Two sensor covers on a mower's front, mirror images of each other, need a seal against hosing. We build 4,000 machines a year, so 8,000 seals.

Each cover's rim is 2.5 mm wide and stands over a flat deck. Solid screw bosses inside hold the rim 1.0 mm off the deck. At the front (x below −370 on the side toward the machine's middle, below −354 on the outer side) the deck is open under the cover, for the sensor. There the seal has only the top of a wall to lie on, level with the deck, which reaches 1.8 to 2.7 mm in from the rim's outer edge. The two front bosses stand on posts of the same height. The outer edge of the right cover's rim has these corners (x, y, radius in mm, from the machine's origin): (−411, 96, 10), (−362, 95, 4), (−355, 107, 4), (−313, 107, 6), (−313, 129, 8), (−413, 139, 10), (−421, 118, 30). The bosses are 6.5 mm across, at (−409, 118), (−376, 114) and (−324, 119), and must seat directly on the deck, with no seal under them. Covers come off for sensor repairs.

The rim is flat, and the bosses set the gap, so a flat ring of closed-cell foam will seal it. A thickness of 1.5 mm in a gap of 1.0 mm squeezes it by a third. That takes up the waviness of moulded rims without much load on three screws.

The outer edge follows the rim, so nothing shows outside. The ring is 3.2 mm wide, a little more than the rim, so the rim still lands on foam if the cover sits slightly off. The spare width helps only where the deck is whole: at the front the inner 0.5 to 1.4 mm of the foam hang over the opening, and the seal is 1.8 mm wide at its narrowest. That is still more than the foam's thickness, but leaves little to spare, so the ring must not be glued further in than drawn. It stays clear of all three bosses.

A steel-rule die cuts it in one stroke. Since the ring is flat and alike on both faces, one die serves both sides of the machine: turned over, the right ring is the left. For that reason it has no adhesive back of its own, and is glued to the deck when it is fitted.

CAD program (CadQuery, mm):

```python
"""Horn gasket."""

import cadquery as cq

GASKET_W = 3.2
GASKET_T = 1.5
HORN_PLAN = [(-411, 96, 10), (-362, 95, 4), (-355, 107, 4), (-313, 107, 6), (-313, 129, 8), (-413, 139, 10), (-421, 118, 30)]


HORN_GASKET = HORN_PLAN, GASKET_W, GASKET_T


def gasket(plan, width, thickness):
    seal = cq.Workplane("XY").polyline([(x, y) for x, y, _ in plan]).close().extrude(thickness)
    for x, y, r in plan:
        seal = seal.edges(cq.selectors.NearestToPointSelector((x, y, thickness / 2))).fillet(r)
    return seal.faces("|Z").shell(-width)


result = gasket(*HORN_GASKET)
```
